- Structure between elbow and wrist of a wearable robot arm, 50 a year, indoors; it should look like bones and be light.
- Datum: elbow axis z; x to the wrist.
- Elbow block: ends at x = 11 with two tapered tenons, 15 to 11 mm across and 26 mm long, at (y, z) = (−4, 18.5) and (−6, −18.3), an M4 screw through each.
- A 14 mm shaft turns on the x axis from x = 92 to 202. It needs a 5 mm pivot behind it and a 12 mm bush seat ahead of it, before x = 211.
- Angles from +y toward +z: at x = 105 its crank swings from 90 to 150°; at x = 113 the middle of its horns swings from −78 to −18°.
- Two 45 N actuators side by side push and pull on a 3 mm screw at (104.5, −53.5, −11.3).
- Two 28 × 20 mm circuit boards sit beside the elbow, facing −y.
- The leads of the boards and the wrist actuators, and the hand's cable, cross the elbow in free loops and must be tied down on this part.
- Worst bending: 10.6 N m at the elbow.

The crank and horns leave two free sectors round the shaft, so I run one bone through each and join them at both ends. Sintered PA12 makes the curved, hollow pair in one piece.

The bones are about 22 mm thick at the elbow and 15 mm at the wrist. They are solid to x = 50 round the tenons, then hollow to x = 170, with 2.5 mm walls and powder outlets. At x = 70 the two tubes have a modulus of about 1220 mm³, so 10.6 N m gives about 9 MPa. The powder outlets sit where the stress is about half that, but a round hole roughly triples it at its edge: 13 to 16 MPa, against some 45 MPa that sintered PA12 bears.

The tenon sockets are 0.1 mm larger all round, for epoxy, with M4 inserts at their ends. A 5.5 mm bridge holds the shaft's pivot, and an 8 mm collar is reamed for the bush. Just ahead of the bridge one bone is hollowed to clear the shaft.

A shelf on one bone carries the actuators' anchor. A band ties the bones near the elbow and holds a tongue for each board. Bars and necks take cable ties, so pulls don't reach the plugs.

The part in CadQuery (millimetres):

```python
"""Forearm."""

import math
import cadquery as cq

TWIST = 30
PLAY = 0.6  # between printed faces that move
EASY = 0.1  # a drilled hole over the pin or shoulder that turns in it
LEAD = 0.5  # lead-in chamfer
PILOT = 1.8  # for the 2.2 tapping screws
LONG_INSERT = 8  # the length of the M4 inserts
COMPACT_ROD = 5
WRIST_AXLE = (10, 6, 32, 12)
PIVOT_BUSH = (12, WRIST_AXLE[0], 7, 18, 1)
SHOULDER = (5, 6)
SHOULDER_HEAD = (9, 4)
SHOULDER_FLOAT = 0.2  # under its head
TIE_BAR, TIE_GAP, TIE_SLOT, TIE_POST = (3, 2), 1.5, 3.4, 3  # an anchor: its bar, wide and thick; the slot under it, high and long; the post at each end
FOREARM = 236  # to the wrist's centre
BLOCK_END = 11
TENONS, TENON, TENON_LONG, BOND = [(-4, 18.5), (-6, -18.3)], (15, 11), 26, 0.1  # tapered, and bedded in epoxy: they take the elbow's moment into the bones
BONE_SOLID = 50
RADIUS_BONE = [(11, -5, 19, 11), (40, -0.5, 16.5, 11), (70, 6.5, 14, 10.8), (100, 14, 11.5, 10.3), (135, 16.5, 9, 10), (170, 15.5, 7.5, 9.2), (204, 13.2, 7.6, 7.6)]  # x, y, z, radius
ULNA_BONE = [(11, -5, -19, 11), (40, -8, -17.5, 10.5), (70, -11, -15.5, 10.3), (100, -13, -14, 10.3), (135, -14, -13, 10.3), (170, -14, -11.5, 9.5), (204, -13.2, -7.6, 7.6)]
BONE_WALL = 2.5
TIE_FROM, TIE_TO = 28, 44  # the band that ties the bones
ADAPTER = (28, 20)
ADAPTER_HOLES = [(-11, -7), (-11, 7)]
ADAPTER_SEATS = [cq.Location((13, -23.4, 3), (82, 0, 0)), cq.Location((13, -23.8, -18.5), (100, 0, 0))]
TONGUE_TOP, TONGUE_SOLE, TONGUE_TIE, TONGUE_NECK = -2, -5.5, -19, 4  # under an adapter; its lead is tied to a neck behind it
ULNA_TIE = cq.Location((57, -9.7, -6), (0, 0, -20))  # the anchor of the wrist's leads and the hand's cable
SHAFT = 14
SHAFT_FROM = -144
SHAFT_RELIEF = 10  # from the bridge, the radius is hollowed so far for the shaft
BRIDGE_THICK, BRIDGE_HIGH = SHOULDER[1] - SHOULDER_FLOAT - PLAY / 2, 16
COLLAR_FROM, COLLAR_TO, COLLAR_WIDE, COLLAR_HIGH = -33.5, -25.5, 48, 26
CRANK_X = -131.5
TWIST_PITCH = 15.6
TWIST_ANCHOR = (-52, 17)
SCREW_PIN_HOLE = 3.2  # for the M3 screws through the compact actuators' eyes
GUIDE_AT, GUIDE_ROOT, GUIDE_R, GUIDE_HOLE = (-58, -23.5, -14), (-19, -4), 5, 3.4  # a spare eye for a cable tie, on the ulna


def polar(r, angle, centre=(0, 0)):
    return centre[0] + r * math.cos(math.radians(angle)), centre[1] + r * math.sin(math.radians(angle))


def bearing(a, b):
    return math.degrees(math.atan2(b[1] - a[1], b[0] - a[0]))


BRIDGE_TO = SHAFT_FROM - PLAY / 2
BRIDGE_FROM = BRIDGE_TO - BRIDGE_THICK
TENON_FLOOR = BLOCK_END + TENON_LONG
WRIST = cq.Location((FOREARM, 0, 0), (TWIST, 0, 0))  # seen from the elbow
X = cq.Vector(1, 0, 0)


def spot(place, *point):
    return cq.Vector(*(place * cq.Location(point)).toTuple()[0])


def heading(place, way):
    return spot(place, *way) - spot(place, 0, 0, 0)


def block(x, y, z, on=cq.Location()):
    """A box between two values of each of x, y and z."""
    box = cq.Workplane().box(abs(x[1] - x[0]), abs(y[1] - y[0]), abs(z[1] - z[0]))
    box = box.translate((sum(x) / 2, sum(y) / 2, sum(z) / 2))
    return cq.Workplane(obj=box.val().moved(on))


def boss(at, way, d, length):
    return cq.Workplane(obj=cq.Solid.makeCylinder(d / 2, length, cq.Vector(at), cq.Vector(way)))


def cone(at, way, d1, d2, length):
    return cq.Workplane(obj=cq.Solid.makeCone(d1 / 2, d2 / 2, length, cq.Vector(at), cq.Vector(way)))


def bore(at, way, d, depth, lead=0):
    """The tool that cuts a hole, with a lead-in."""
    tool = boss(at, way, d, depth)
    if lead:
        tool = tool.union(cone(at, way, d + 2 * lead, d, lead))
    return tool


def insert_seat(at, way, d, depth):
    return bore(at, way, d + 1, depth, 0.3)


def tie_anchor(place):
    """A bar on two posts, along the y of place, under which a cable tie passes."""
    (wide, thick), end = TIE_BAR, TIE_SLOT / 2 + TIE_POST
    anchor = block((-wide / 2, wide / 2), (-end, end), (TIE_GAP, TIE_GAP + thick), place)
    for s in (1, -1):
        anchor = anchor.union(block((-wide / 2 - 1, wide / 2 + 1), (s * TIE_SLOT / 2, s * end), (-2, TIE_GAP + thick), place))
    return anchor


def along(x):
    """A workplane across the forearm, turned with the wrist."""
    return cq.Workplane(cq.Plane(spot(WRIST, x, 0, 0), heading(WRIST, (0, 1, 0)), X))


def web(x, a, ra, b, rb):
    """The outline of two circles and what lies between their tangents."""
    way, spread = bearing(a, b), math.degrees(math.acos((ra - rb) / math.dist(a, b)))
    start = polar(ra, way - spread, a)
    return (
        along(x)
        .moveTo(*start)
        .lineTo(*polar(rb, way - spread, b))
        .threePointArc(polar(rb, way, b), polar(rb, way + spread, b))
        .lineTo(*polar(ra, way + spread, a))
        .threePointArc(polar(ra, way + 180, a), start)
        .close()
    )


def bone(rows, wall=0):
    wires = [cq.Workplane("YZ", origin=(x, y, z)).circle(r - wall).val() for x, y, z, r in rows]
    return cq.Workplane(obj=cq.Solid.makeLoft(wires))


# the bones, chamfered at the seam at the elbow block
arm = bone(RADIUS_BONE).faces("<X").edges().chamfer(LEAD)
arm = arm.union(bone(ULNA_BONE).faces("<X").edges().chamfer(LEAD))

# the band behind the bones' heads
band = (
    cq.Workplane("YZ", origin=(TIE_FROM, 0, 0))
    .moveTo(-3, 23)
    .threePointArc((-18, 4), (-15, -19))
    .lineTo(-10, -15)
    .threePointArc((-13, 2), (-1, 15))
    .close()
    .extrude(TIE_TO - TIE_FROM)
)
arm = arm.union(band)

for seat in ADAPTER_SEATS:  # a tongue for each adapter board
    seat_x = spot(seat, 0, 0, 0).x
    down = heading(seat, (0, 0, -1))
    arm = arm.union(block((-ADAPTER[0] / 2, TIE_FROM + 6 - seat_x), (-ADAPTER[1] / 2, ADAPTER[1] / 2), (TONGUE_SOLE, TONGUE_TOP), seat))
    arm = arm.union(block((TONGUE_TIE - TIE_SLOT / 2 - TIE_POST, -ADAPTER[0] / 2), (-TONGUE_NECK, TONGUE_NECK), (TONGUE_SOLE, TONGUE_TOP), seat))
    for s in (1, -1):
        arm = arm.cut(block((TONGUE_TIE - TIE_SLOT / 2, TONGUE_TIE + TIE_SLOT / 2), (s * TONGUE_NECK / 2, s * TONGUE_NECK), (TONGUE_SOLE, TONGUE_TOP), seat))
    arm = arm.union(block((TIE_FROM + 1 - seat_x, TIE_FROM + 6 - seat_x), (-6, 6), (-9, -3), seat))
    for x, y in ADAPTER_HOLES:
        arm = arm.union(boss(spot(seat, x, y, 0), down, 5.5, 3))
        arm = arm.cut(bore(spot(seat, x, y, 0), down, PILOT, 5.6))

# the bridge that carries the shaft's inner end
arm = arm.union(along(BRIDGE_FROM).transformed(rotate=(0, 0, 16)).rect(36, BRIDGE_HIGH).extrude(BRIDGE_THICK))
arm = arm.union(along(BRIDGE_FROM).circle(BRIDGE_HIGH / 2 + 1).extrude(BRIDGE_THICK))

arm = arm.union(along(COLLAR_FROM).slot2D(COLLAR_WIDE, COLLAR_HIGH).extrude(COLLAR_TO - COLLAR_FROM))

# the shelf of the twist actuators
inner = TWIST_PITCH / 2 - COMPACT_ROD / 2 - PLAY
shelf = along(CRANK_X - 13).polyline([(-22, -8), (-40, 2), (-56, 6), (-56, 9.5), (-36, 9), (-22, 2)]).close().extrude(26)
arm = arm.union(shelf)
arm = arm.union(web(CRANK_X - inner, TWIST_ANCHOR, 4, (TWIST_ANCHOR[0], 9), 3.8).extrude(2 * inner))

arm = arm.union(web(GUIDE_AT[0] - 4, GUIDE_AT[1:], GUIDE_R, GUIDE_ROOT, GUIDE_R + 1).extrude(8))
blend = [  # it blends into the ulna
    web(x, tip, r, GUIDE_ROOT, r + 1).val()
    for x, tip, r in ((GUIDE_AT[0] - 4, GUIDE_AT[1:], GUIDE_R), (GUIDE_AT[0] - 26, (-20, -7), 3))
]
arm = arm.union(cq.Workplane(obj=cq.Solid.makeLoft(blend)))
arm = arm.union(tie_anchor(ULNA_TIE))

for rows in (RADIUS_BONE, ULNA_BONE):  # hollow, with an outlet for the powder at each end
    arm = arm.cut(bone(rows[1:-1], BONE_WALL).cut(block((0, BONE_SOLID), (-50, 50), (-50, 50))))
    for x, y, z, r in (rows[2], rows[-2]):
        arm = arm.cut(bore((x - 4, y, z), heading(WRIST, (0, 0, -1)), 4.5, r + 1))

across = heading(WRIST, (0, *polar(1, bearing(GUIDE_ROOT, GUIDE_AT[1:]) + 90)))
arm = arm.cut(bore(spot(WRIST, *GUIDE_AT) - across * (GUIDE_R + 1), across, GUIDE_HOLE, 2 * GUIDE_R + 2))
arm = arm.cut(bore(spot(WRIST, CRANK_X - 14, *TWIST_ANCHOR), X, SCREW_PIN_HOLE, 28))
arm = arm.cut(bore(spot(WRIST, BRIDGE_FROM, 0, 0), X, SHOULDER[0] + EASY, BRIDGE_THICK, LEAD))
arm = arm.cut(bore(spot(WRIST, BRIDGE_FROM, 0, 0), -X, SHOULDER_HEAD[0] + 2, 20))
arm = arm.cut(bore(spot(WRIST, BRIDGE_TO, 0, 0), X, SHAFT + 2 * PLAY, SHAFT_RELIEF))
arm = arm.cut(bore(spot(WRIST, COLLAR_TO, 0, 0), -X, PIVOT_BUSH[0], COLLAR_TO - COLLAR_FROM, LEAD))
for y, z in TENONS:
    arm = arm.cut(cone((BLOCK_END, y, z), X, TENON[0] + 2 * BOND, TENON[1] + 2 * BOND, TENON_LONG))
    arm = arm.cut(insert_seat((TENON_FLOOR, y, z), X, 4, LONG_INSERT + 1.5))

result = arm
```
